The rear deck is the removable upper skin behind the hatch of a hand-thrown flying wing; 1,500 are needed a year. Measured aft of the nose tip and from the centre line, it runs from the hatch at 288 mm to the tail at 500 mm, and lies on the lower body's flat parting face. The wing joints, 79 mm out at the 45 mm high hatch, close in by 6.5° going aft. Tubes of 11 and 7 mm cross in the parting plane at 300 and 385 mm. Along each wing joint a 2 mm plywood rib, glued into the lower body, stands up to about 4 mm under the skin and ends at 406 mm; a wing socket, 12 mm across, 10 mm along and 6 mm high, sits in it at 352 mm, half above the parting plane. Four 8 × 3 mm magnets in the body, at 56/315 and 49/438 on both sides, hold it against 10 N of suction. On the left it carries a 22 mm satellite receiver under a 16 × 24 mm window at 16/322 and a 9 × 28 mm port at 30/384; on the right an 8 mm button at 18/299 and 5 mm lamps at 18/335 and 11/335. The motor's upper screw heads reach into its tail.

The deck must be light, survive knocks and let satellite signals through, so it is moulded in foam with a wall of about 5 mm. Over the ribs only 3.3 mm is left, in a strip some 2 mm wide along each wing joint. The bay under it has 2° of draft, so it leaves the mould straight.

Foam of this width scatters, so the deck keeps at least 0.6 mm from tubes, ribs and sockets, and bears on the parting face alone. Magnets in 8.1 mm pockets, 3 mm deep, share the 10 N at 2.5 N a pair.

Foam is left solid where fittings sit: a flat pad above the receiver, and 6 mm under the button's head. Window and port lie in recesses 1 mm deep, flush with the skin. The thin rear corners belong wholly to the deck, above and below the parting plane; divided there, both pieces would end in feather edges. Two notches at the tail clear the motor's screws. A groove and a dimple mark the top.

The model, in CadQuery:

```python
"""Rear deck."""

import math
import cadquery as cq

PLY = 2  # birch plywood
PANEL = 1  # flush plastic covers
FOAM_DRAFT = 2
GLUE = 0.1  # bond line
COVER_PLAY = 0.6  # hatch and rear deck keep this far from all that stands up into them; foam of their width scatters by 0.25 a side
M3_WASHER = (7, 3.2, 0.5)
TIP_X = 530
LEADING = [(-24, 47), (0, 38), (24, 47), (48, 66), (99, 111), (160, 162), (222, 208), (TIP_X, 438)]
TRAILING = [(0, 500), (28, 500), (40, 493), (60, 482), (90, 470), (130, 461), (170, 459), (210, 463), (250, 471), (TIP_X, 528)]
THICKNESS = [(-50, 42), (0, 44), (50, 42), (90, 37), (210, 27), (TIP_X, 11)]
WASHOUT = [(0, 0), (160, 0), (TIP_X, 2)]  # degrees
CAMBER, REFLEX_AT, TWIST_AT = 0.011, 0.8, 0.45  # shares of the chord
TRAILING_T = 3  # the thinnest edge that foam fills
BODY_WALL = 5.2
NOSE_Y = 66
HATCH_Y = 288
TAIL_Y = 500
BODY_HALF = [(NOSE_Y, 48), (110, 57), (200, 62), (300, 62), (400, 55), (TAIL_Y, 38)]
BODY_TOP = [(NOSE_Y, 37), (100, 44), (150, 48), (220, 48), (300, 44), (400, 29), (470, 13.5), (TAIL_Y, 8.5)]
BODY_BOTTOM = [(NOSE_Y, 35), (110, 39), (200, 40), (300, 38), (400, 34), (TAIL_Y, 29)]
CROWN_TOP = [(NOSE_Y, 0.65), (200, 0.9), (400, 0.9), (TAIL_Y, 0.7)]  # 0.5 is an ellipse, 1 a parabola
CROWN_BOTTOM = [(NOSE_Y, 0.65), (130, 0.55), (TAIL_Y, 0.55)]
SEAM = 0.6  # gap at wing joints and hatch
ROOT_AT, ROOT_TOE = (99, 111), 6.5  # the wing joint starts at the leading edge and closes in going aft
LINE_W, LINE_DEEP = 1, 0.6  # panel lines
DECK_LINE_Y, DECK_DIMPLE_AT, DECK_DIMPLE = 368, (14, 448), (5, 0.6)
BAY_PLAN = [(39.6, 108), (39.6, 340), (30.6, 430), (21, 470), (21, 505)]  # equipment bay, under hatch and rear deck
SIDE_BAYS = [[(30, 324), (66, 324), (61, 375), (30, 375)], [(20, 395), (57, 395), (54, 420), (38, 432), (30, 462), (20, 462)]]
TAIL_EDGE_PLAN = [(36, 505), (43.5, 467), (70, 456), (70, 505)]  # this thin corner belongs wholly to the rear deck
DECK_MAGNETS, MAGNET_D, MAGNET_H = [(56, 315), (49, 438)], 8, 3
MAIN_Y, MAIN_D, MAIN_HALF = 300, 10, 235  # carbon joiner 10 x 8
REAR_Y, REAR_D, REAR_HALF = 385, 6, 105  # carbon joiner 6 x 4; it is short, and enters when the main one already guides the wing
SLEEVE_WALL = 0.45
JOINER_PLAY = 0.1
ROOT_RIB_Y = (176, 406)
RIB_COVER = 4  # foam left over a rib's edge
PLUG_Y = 352
PLUG_SIZE = (12, 10, 6)
PLUG_GAP = 1.4
BUTTON_AT, BUTTON_D, BUTTON_NECK, BUTTON_GRIP = (-18, 299), 11, 8, 6
LAMPS_AT, LAMP_D = [(-18, 335), (-11, 335)], 5
WINDOW_AT, WINDOW_SIZE = (16, 322), (16, 24)
PORT_AT, PORT_SIZE, PORT_BODY = (30, 384), (9, 28), (5, 11)
RECEIVER_SIZE, RECEIVER_Z = (22, 22, 7), 26.5
THRUST_Z = -5
MOTOR_PCD = 19
ON_FLOOR = (True, True, False)

TOE_COS, TOE_SIN = math.cos(math.radians(ROOT_TOE)), math.sin(math.radians(ROOT_TOE))
ROOT = cq.Plane((*ROOT_AT, 0), (-TOE_SIN, TOE_COS, 0), (TOE_COS, TOE_SIN, 0))  # u aft, v up and w outboard


def curve(rows, at):
    """The value at a place on a smooth curve through rows of (place, value), which never overshoots them."""
    steps = [b[0] - a[0] for a, b in zip(rows, rows[1:])]
    rates = [(b[1] - a[1]) / h for a, b, h in zip(rows, rows[1:], steps)]
    slopes = [rates[0], *(2 * p * q / (p + q) if p * q > 0 else 0 for p, q in zip(rates, rates[1:])), rates[-1]]
    k = min(max(sum(r[0] <= at for r in rows) - 1, 0), len(steps) - 1)
    t, h = (at - rows[k][0]) / steps[k], steps[k]
    return (1 + 2 * t) * (1 - t) ** 2 * rows[k][1] + t * (1 - t) ** 2 * h * slopes[k] + t * t * (3 - 2 * t) * rows[k + 1][1] + t * t * (t - 1) * h * slopes[k + 1]


def spaced(first, last, count):
    return [first + (last - first) * k / (count - 1) for k in range(count)]


def crowded(first, last, count):
    """Stations that lie closer toward both ends."""
    return [first + (last - first) * (0.03 * s + 0.97 * math.sin(s * math.pi / 2) ** 2) for s in spaced(0, 1, count)]


def mirrored(half):
    """A whole outline from the points of its +x side."""
    return [*half, *((-x, y) for x, y in reversed(half))]


def root_x(y):
    return ROOT_AT[0] - (y - ROOT_AT[1]) * math.tan(math.radians(ROOT_TOE))


def root_u(y):
    return (y - ROOT_AT[1]) / math.cos(math.radians(ROOT_TOE))


def foil(x, y, side):
    """Height of the reflexed wing section above (side 1) or below (side -1) the chord plane."""
    nose = curve(LEADING, abs(x))
    chord = curve(TRAILING, abs(x)) - nose
    s = min(max((y - nose) / chord, 0), 1)
    half = 5 * curve(THICKNESS, abs(x)) * (0.2969 * s**0.5 - 0.126 * s - 0.3516 * s**2 + 0.2843 * s**3 - 0.1036 * s**4) + TRAILING_T / 2 * s  # NACA four-digit thickness
    camber = CAMBER * chord * 9 * s * (1 - s) * (REFLEX_AT - s)
    twist = math.radians(curve(WASHOUT, abs(x))) * (s - TWIST_AT) * chord
    return camber + twist + side * half


def skin(x, y, side=1):
    """Height of the skin where the raised centre body blends into the wing."""
    crown = max(1 - (x / curve(BODY_HALF, y)) ** 2, 0) ** curve(CROWN_TOP if side > 0 else CROWN_BOTTOM, y)
    hump = curve(BODY_TOP if side > 0 else BODY_BOTTOM, y) * crown
    return side * (hump**4 + foil(x, y, side) ** 4) ** 0.25


def lining(x, y):
    """Height of the inside of the upper skin; it stays above the chord plane."""
    slope = math.hypot(1, skin(x + 0.5, y) - skin(x - 0.5, y), skin(x, y + 0.5) - skin(x, y - 0.5))
    return max(skin(x, y) - BODY_WALL * slope, 0.5)


def on_skin(at, size):
    """The plane in which a flat cover of that size lies flush with the upper skin."""
    def lift(dx, dy):
        return cq.Vector(at[0] + dx, at[1] + dy, skin(at[0] + dx, at[1] + dy))

    a, b = size[0] / 3, size[1] / 3
    right, left, aft, fore = lift(a, 0), lift(-a, 0), lift(0, b), lift(0, -b)
    across, along = right - left, aft - fore
    return cq.Plane((right + left + aft + fore) * 0.25, across, across.cross(along))


def closed(points, *corners):
    """A spline through the points, led back to its start by straight lines over the corners."""
    points = [cq.Vector(*p) for p in points]
    way = [points[-1], *(cq.Vector(*p) for p in corners), points[0]]
    spline = cq.Edge.makeSpline(points, parameters=list(range(len(points))))
    return cq.Wire.assembleEdges([spline, *(cq.Edge.makeLine(a, b) for a, b in zip(way, way[1:]))])


def body_reach(y):
    """Half width of the body's section: out to the leading edge, and no further than a little past the wing joint."""
    low, high = 0, 300
    for _ in range(40):
        low, high = ((low + high) / 2, high) if curve(LEADING, (low + high) / 2) < y else (low, (low + high) / 2)
    limit = root_x(y) + 8
    return low if low < limit else limit + 14 * math.tanh((low - limit) / 14)


def body_skin(side):
    """The upper or lower half of the centre body, between the two wing joints."""
    sections = []
    for y in crowded(NOSE_Y, TAIL_Y + 4, 56):
        across = [body_reach(y) * math.sin(t) for t in spaced(-math.pi / 2, math.pi / 2, 61)]
        sections.append(closed([(across[0], y, 0), *((x, y, skin(x, y, side)) for x in across[1:-1]), (across[-1], y, 0)]))
    edge = [(x, curve(TRAILING, x)) for x in spaced(TRAILING[1][0], 70, 8)]
    behind = (
        cq.Workplane("XY")
        .spline(edge)
        .lineTo(70, 520)
        .lineTo(0, 520)
        .lineTo(0, TAIL_Y)
        .close()
        .extrude(60, both=True)
        .mirror("YZ", union=True)
    )
    wings = cq.Workplane(ROOT).workplane(offset=-SEAM / 2).rect(1000, 200).extrude(200).mirror("YZ", union=True)
    return cq.Workplane(obj=cq.Solid.makeLoft(sections)).cut(behind).cut(wings)


def body_room():
    sections = []
    for y in crowded(NOSE_Y - 2, TAIL_Y + 8, 40):
        reach = 130 * math.tanh(body_reach(y) / 130)
        sections.append(closed([(x, y, lining(x, y)) for x in spaced(-reach, reach, 35)], (reach, y, -2), (-reach, y, -2)))
    return cq.Solid.makeLoft(sections)


def panel_line(y, reach, step):
    """A V-groove that follows the upper skin across the aircraft."""
    side, deep = cq.Vector(0, LINE_W, 0), cq.Vector(0, 0, LINE_DEEP)
    spots = [cq.Vector(x, y, skin(x, y)) for x in spaced(-reach, reach, round(2 * reach / step))]
    return cq.Solid.makeLoft([cq.Wire.makePolygon([p - deep, p + side + deep, p - side + deep], close=True) for p in spots])


def pocket(outline, start, end):
    """A drafted pocket that opens at height start and narrows toward end; the outline runs counterclockwise."""
    inset = (end - start) * math.tan(math.radians(FOAM_DRAFT))
    low = [cq.Vector(x, y, start) for x, y in outline]
    high = []
    for before, p, after in zip(low[-1:] + low[:-1], low, low[1:] + low[:1]):
        a, b = (p - before).normalized(), (after - p).normalized()
        share = inset / (1 + a.dot(b))
        high.append(cq.Vector(p.x - (a.y + b.y) * share, p.y + (a.x + b.x) * share, end))
    sides = [[low[k - 1], low[k], high[k], high[k - 1]] for k in range(len(low))]
    faces = [cq.Face.makeFromWires(cq.Wire.makePolygon(ring, close=True)) for ring in (low, high, *sides)]
    return cq.Solid.makeSolid(cq.Shell.makeShell(faces))


def rod(at, way, d, length):
    return cq.Solid.makeCylinder(d / 2, length, cq.Vector(*at), cq.Vector(*way))


def sleeve_d(joiner_d):
    return joiner_d + JOINER_PLAY + 2 * SLEEVE_WALL


def rib_edge(side, grow):
    """Points along a root rib's upper or lower edge, under the skin; u aft, v up."""
    return [(root_u(y) + grow * (k - 2) / 2, skin(root_x(y) + PLY, y, side) - side * (RIB_COVER - grow)) for k, y in enumerate(spaced(*ROOT_RIB_Y, 5))]


def body_seats(play):
    """Where the wing joints' ribs, sleeves and plugs and the deck's magnets lie in the foam, with so much room all round."""
    upper, lower = rib_edge(1, play + GLUE), rib_edge(-1, play + GLUE)
    seats = (
        cq.Workplane(ROOT)
        .moveTo(*upper[0])
        .threePointArc(upper[1], upper[2])
        .threePointArc(upper[3], upper[4])
        .lineTo(*lower[4])
        .threePointArc(lower[3], lower[2])
        .threePointArc(lower[1], lower[0])
        .close()
        .extrude(PLY + play, both=True)
    )
    for y, d, half in ((MAIN_Y, MAIN_D, MAIN_HALF), (REAR_Y, REAR_D, REAR_HALF)):
        seats = seats.union(rod((1, y, 0), (1, 0, 0), sleeve_d(d) + 2 * play, half + JOINER_PLAY - 1))
    plug = cq.Workplane("XY", origin=(root_x(PLUG_Y), PLUG_Y, 0)).box(
        2 * (PLUG_SIZE[0] + play) + PLUG_GAP, PLUG_SIZE[1] + 2 * play, PLUG_SIZE[2] + 2 * play
    )
    magnets = cq.Workplane("XY").pushPoints(mirrored(DECK_MAGNETS)).circle(MAGNET_D / 2 + GLUE / 2).extrude(MAGNET_H, both=True)
    return seats.union(plug).mirror("YZ", union=True).union(magnets)


def circle_of(pcd, count, start=0):
    return [(pcd / 2 * math.cos(a), pcd / 2 * math.sin(a)) for a in (math.radians(start + 360 * k / count) for k in range(count))]


MOTOR_HOLES = circle_of(MOTOR_PCD, 4, 45)

window, port = on_skin(WINDOW_AT, WINDOW_SIZE), on_skin(PORT_AT, PORT_SIZE)
button_z = skin(*BUTTON_AT) - 1.5
lamp_z = round(skin(*LAMPS_AT[0]) - 5.5)
lamps_middle = ((LAMPS_AT[0][0] + LAMPS_AT[1][0]) / 2, LAMPS_AT[0][1])

bays = (
    cq.Workplane(obj=pocket(SIDE_BAYS[0], -1, 50))
    .union(pocket(SIDE_BAYS[1], -1, 50))
    .mirror("YZ", union=True)
    .union(pocket(mirrored(BAY_PLAN), -1, 50))
    .intersect(cq.Workplane(obj=body_room()))
    # pad for the satellite receiver
    .cut(cq.Workplane("XY", origin=(*WINDOW_AT, RECEIVER_Z)).box(RECEIVER_SIZE[0] + 2, RECEIVER_SIZE[1] + 8, 30, centered=ON_FLOOR))
    .cut(rod((*BUTTON_AT, button_z - BUTTON_GRIP), (0, 0, 1), BUTTON_D + 4, 20))
    .cut(cq.Workplane("XY", origin=(*lamps_middle, lamp_z - 1)).box(18, 11, 20, centered=ON_FLOOR))
)

corners = (
    cq.Workplane("XY")
    .polyline(TAIL_EDGE_PLAN)
    .close()
    .offset2D(-COVER_PLAY)
    .extrude(20, both=True)
    .mirror("YZ", union=True)
    .intersect(body_skin(-1))
)

deck = (
    body_skin(1)
    .cut(cq.Workplane("XY").box(400, HATCH_Y + SEAM / 2, 200, centered=(True, False, True)))
    .cut(bays)
    .cut(body_seats(COVER_PLAY))
    .union(corners)
    .cut(panel_line(DECK_LINE_Y, root_x(DECK_LINE_Y) + 2, 5))
)

dimple = (
    cq.Workplane(on_skin(DECK_DIMPLE_AT, (DECK_DIMPLE[0],) * 2))
    .workplane(offset=-DECK_DIMPLE[1])
    .circle(DECK_DIMPLE[0] / 2 - DECK_DIMPLE[1])
    .extrude(2, taper=-45)
)
deck = deck.cut(dimple)

for plane, size in ((window, WINDOW_SIZE), (port, PORT_SIZE)):
    cover = cq.Sketch().rect(size[0] + 2 * GLUE, size[1] + 2 * GLUE).vertices().fillet(1.5)
    deck = deck.cut(cq.Workplane(plane).workplane(offset=-PANEL).placeSketch(cover).extrude(4))

deck = (
    deck
    .cut(cq.Workplane("XY", origin=(*WINDOW_AT, RECEIVER_Z - 1)).box(WINDOW_SIZE[0] - 5, WINDOW_SIZE[1] - 5, 30, centered=ON_FLOOR))
    .cut(cq.Workplane("XY", origin=port.origin.toTuple()).box(PORT_BODY[0] + 0.4, PORT_BODY[1] + 0.4, 24))
    .cut(rod((*BUTTON_AT, button_z), (0, 0, 1), BUTTON_D + 0.4, 10))
    .cut(rod((*BUTTON_AT, button_z + 1), (0, 0, -1), BUTTON_NECK + GLUE, 20))
)

for x, y in LAMPS_AT:
    deck = deck.cut(rod((x, y, lamp_z - 1), (0, 0, 1), LAMP_D + GLUE, 20))
# the lamps' flanges seat in this recess
deck = deck.cut(
    cq.Workplane("XY", origin=(*lamps_middle, lamp_z))
    .slot2D(LAMPS_AT[1][0] - LAMPS_AT[0][0] + LAMP_D + 2, LAMP_D + 2)
    .extrude(-6)
)

for x, z in MOTOR_HOLES[:2]:
    deck = deck.cut(rod((x, TAIL_Y - 3, THRUST_Z + z), (0, 1, 0), M3_WASHER[0], 5))  # room for the motor's upper screws

result = deck
```
